Job: close an opening in the wall of a sealed aluminium camera housing, carry a small computer on the inside, and take away its 20 W. Datum is the opening's centre on the machined outer wall, x sideways, y up. The opening is 88 x 66 mm with 6 mm corners. M4 threads sit at x -44, 0 and 44, y ±42.5.

The computer stands on M3 pillars at (±38, ±26), and a heat plate is fixed at (±27, 0) with M3. Outside, a sunshade runs 15 mm off the wall, with a 103 x 87 window over your part for air. It must hold out hose spray and dust, in air up to 45 °C with no wind. Yearly need: 100.

Fins alone won't do it. Under the shade there is room for 9.5 mm, and fifteen fins 74 mm long give 0.021 m², which sheds only about 2 W for each 10 K. The rest has to spread into the housing wall. So the 108 x 96 flange sits metal to metal on the machined face, and the seal is a 2 mm cord sunk in a groove, not a gasket that would insulate it.

It is milled in one piece from 6061-T6, with no joint between its inner face and the fins. The base is 4.5 mm; with the fins that makes 14 mm, 1 mm inside the shade. The fins are 1.5 mm thick, at a pitch of 7 mm, and stand upright so that warm air rises between them.

On the inside a 6 mm spigot fills the opening with 0.3 mm of play. It makes the plate 10.5 mm thick there, enough for M3 holes that end 2 mm short of the outside. Nothing can leak through them.

The part in FreeCAD (millimetres):

```python
"""Heat sink."""

import FreeCAD as App
import Part
from FreeCAD import Vector

PITCH = {2: 0.4, 3: 0.5, 4: 0.7, 5: 0.8, 6: 1, 8: 1.25, 12: 1.75}
CLEARANCE = {2: 2.4, 3: 3.4, 4: 4.5, 5: 5.5, 6: 6.6, 8: 9}
LEAD_IN = 0.5
GROOVE_W = 2.7
GROOVE_DEPTH = 1.5
BLIND_THREAD = 7.5
SINK_SIZE = (108, 96)
SINK_R = 5
SINK_BASE = 4.5
FIN_T, FIN_H, FIN_PITCH, FINS, FIN_L = 1.5, 9.5, 7, 15, 74
SINK_SCREWS = [(x, y) for x in (-44, 0, 44) for y in (-42.5, 42.5)]
SINK_OPENING, SINK_OPENING_R, SINK_SPIGOT, SINK_PLAY, SINK_GROOVE_OUT = (88, 66), 6, 6, 0.3, 3
SPREADER_SCREWS = [(-27, 0), (27, 0)]
CARRIER_HOLES = [(x, y) for x in (-38, 38) for y in (-26, 26)]


def grown(size, by):
    return size[0] + 2 * by, size[1] + 2 * by


def drilled(part, points, d, z, depth):
    """Holes that start at z and go up by depth."""
    return part.cut([Part.makeCylinder(d / 2, depth, Vector(x, y, z)) for x, y in points])


def blind_thread(part, points, d, z, depth):
    part = drilled(part, points, d, z, depth)
    return drilled(part, points, d - PITCH[d], z, depth + 2 * PITCH[d])


def level(part, z):
    """The edges that lie in the plane at z."""
    return [e for e in part.Edges if all(abs(v.Z - z) < 0.01 for v in e.Vertexes)]


def rounded(size, radius, z, height):
    """A plate with rounded corners, centred on the Z axis, from z up."""
    box = Part.makeBox(size[0], size[1], height, Vector(-size[0] / 2, -size[1] / 2, z))
    corners = [e for e in box.Edges if abs(e.CenterOfMass.z - (z + height / 2)) < 0.01]
    return box.makeFillet(radius, corners)


def groove(size, radius, z, depth):
    """A ring of GROOVE_W around the seal line of the given size and corner radius."""
    outer = rounded(grown(size, GROOVE_W / 2), radius + GROOVE_W / 2, z, depth)
    inner = rounded(grown(size, -GROOVE_W / 2), radius - GROOVE_W / 2, z, depth)
    return outer.cut(inner)


base = rounded(SINK_SIZE, SINK_R, 0, SINK_BASE)
spigot = rounded(grown(SINK_OPENING, -SINK_PLAY), SINK_OPENING_R, -SINK_SPIGOT, SINK_SPIGOT)
spigot = spigot.makeChamfer(LEAD_IN, level(spigot, -SINK_SPIGOT))

fins = []
for i in range(FINS):
    x = (i - (FINS - 1) / 2) * FIN_PITCH
    fins.append(Part.makeBox(FIN_T, FIN_L, FIN_H, Vector(x - FIN_T / 2, -FIN_L / 2, SINK_BASE)))

sink = base.multiFuse([spigot] + fins).removeSplitter()
sink = sink.cut(groove(grown(SINK_OPENING, SINK_GROOVE_OUT), SINK_OPENING_R + SINK_GROOVE_OUT, 0, GROOVE_DEPTH))
sink = drilled(sink, SINK_SCREWS, CLEARANCE[4], 0, SINK_BASE)
sink = blind_thread(sink, CARRIER_HOLES + SPREADER_SCREWS, 3, -SINK_SPIGOT, BLIND_THREAD)

result = sink
Part.show(result)
```
